The top of a 3U rack controller has to close over mains wiring and come off for service with a screwdriver. Measure x back from the front panel's rear face, y from the middle and z up from the panel's lower edge, in mm.

The chassis offers two top lips at z 127, starting at x 7.5, with 6-32 nuts at x 20 and 246.5, y ±201.5. Ahead of the lips, its side walls are 417 apart inside. The rear panel has a lip at the same height, with a nut at (255.5, 0); its outer face is at x 266.5. Behind the front panel, board supports and lamps reach up to z 107.9, and the board itself, whose front is at x 9.5, up to z 113.

Screw heads are 2.4 high and must stay below the panel's top edge at z 132.5. There is no load but handling. The room is dry, 10 to 40 °C, and the unit has no fan, so heat leaves through this piece too. Make 150 a year.

Heat has to pass through, but any metal sheet this thin lets it. 5052-H32 aluminium bends well and needs no paint in a dry room, so this is a sheet of it, 1.5 mm thick, laser-cut and bent once.

It rests on the lips at z 127, which puts its top at 128.5 and the screw heads at 130.9, below the panel's edge. It is 416 mm wide, which leaves 0.5 mm to each side wall, and it ends flush with the rear panel at x 266.5.

The front edge has no screw between the two corner ones, 403 mm apart, so a lip 19 mm deep stiffens it. The lip hangs at x 3 to 4.5, ahead of the chassis's lips and 5 mm ahead of the board, and ends at z 109.5, 1.6 mm above the board supports and lamps.

Five holes of 4.8 mm take the 3.5 mm screws. The 0.65 mm of play all round covers the scatter of two folded pieces. The rear corners are rounded to 1 mm, since hands meet them.

CAD program (build123d, mm):

```python
"""Cover. Its underside is at z = 0 here, which is z 127 from the panel's lower edge."""

from build123d import *

T, BEND_R = 1.5, 1.5
HALF_W = 210
DEPTH = 265
LIP_INSET = 8.5
COVER_LIP = 19
FRONT_GAP = 3
CORNER_R = 1
COVER_Y = 208
COVER_SCREWS = [(x, s * (HALF_W - LIP_INSET)) for x in (20, 246.5) for s in (-1, 1)] + [(255.5, 0)]
COVER_HOLE = 4.8


def folded(*corners):
    """Section of bent sheet, from the corners of its middle line."""
    with BuildSketch() as section:
        with BuildLine():
            FilletPolyline(*corners, radius=BEND_R + T / 2)
        trace(line_width=T)
    return section.sketch


with BuildPart() as part:
    with BuildSketch(Plane.XZ):
        add(folded((FRONT_GAP + T / 2, T - COVER_LIP), (FRONT_GAP + T / 2, T / 2), (DEPTH + T, T / 2)))
    extrude(amount=COVER_Y, both=True)
    fillet(part.edges().filter_by(Axis.Z).group_by(Axis.X)[-1], CORNER_R)
    with Locations(COVER_SCREWS):
        Hole(COVER_HOLE / 2)

result = part.part
```
